Two upright 12 mm rods pass through 12.6 mm holes in the lid of a plastering machine's climbing box and tell its switches when the box has landed. This part screws onto the top of each rod, which ends in a shoulder 10 mm above the lid and an M8 thread reaching 18 mm higher; when the box climbs, the rod drops those 10 mm, and the part must catch it on the painted lid without marking it. It is fitted by a gloved hand and must be easy to see against yellow paint in wet mortar dust, at 600 a year.

The cap lands on paint at every climb, so it should be softer than steel and unharmed by water. Acetal does both, turns cleanly and comes as blue rod, so the colour can't chip off. At 600 a year turning needs no mould.

The base is 31 mm across inside its edge chamfer. Round a 12.6 mm hole, that leaves a bearing ring 9.2 mm wide, enough to stop the rod gently and to cover the hole when it is down.

The M8 hole is 21 mm deep. The 18 mm thread therefore ends 3 mm short of its bottom, and the cap seats on the rod's shoulder. Above the hole 21 mm stays solid. The outside is 33 mm across and 42 mm high, with a 27 mm waist where gloved fingers can hold it for tightening.

CAD program (build123d, mm):

```python
"""Blue cap."""

from build123d import *

MIDDLE = [(0, 0)]
RIGHT = (1, 0, 0)
UP = (0, 0, 1)
CAP_D = 33
CAP_H = 42
CAP_THREAD = 18


def level(z=0, origin=Vector()):
    return Plane(Vector(0, 0, z) - origin, RIGHT, UP)


def outline(plane, *corners):
    """A polygon; a third number rounds that corner."""
    with BuildSketch(plane) as shape:
        Polygon(*[corner[:2] for corner in corners], align=None)
        for u, v, *radius in corners:
            if radius:
                fillet(shape.vertices().sort_by_distance((u, v, 0))[0], radius[0])
    return shape.sketch


def discs(plane, centres, d):
    with BuildSketch(plane) as shape:
        with Locations(*centres):
            Circle(d / 2)
    return shape.sketch


def cut(sketch, depth):
    """Sinks a sketch into the piece that is being built."""
    extrude(sketch, amount=-depth, mode=Mode.SUBTRACT)


def holes(plane, centres, d, depth):
    cut(discs(plane, centres, d), depth)


def turned(*profile, mode=Mode.ADD):
    """Revolves a profile of (diameter, z) about z."""
    revolve(outline(Plane.XZ, *[(d / 2, *rest) for d, *rest in profile]), Axis.Z, mode=mode)


CAP_PROFILE = [(CAP_D - 2, 0), (CAP_D, 1), (CAP_D, 14), (CAP_D - 6, 20), (CAP_D - 6, 23), (CAP_D, 29), (CAP_D, CAP_H - 3), (CAP_D - 6, CAP_H)]

with BuildPart() as cap:
    turned((0, 0), *CAP_PROFILE, (0, CAP_H))
    holes(level(CAP_THREAD + 3), MIDDLE, 8, CAP_THREAD + 3)

result = cap.part
```
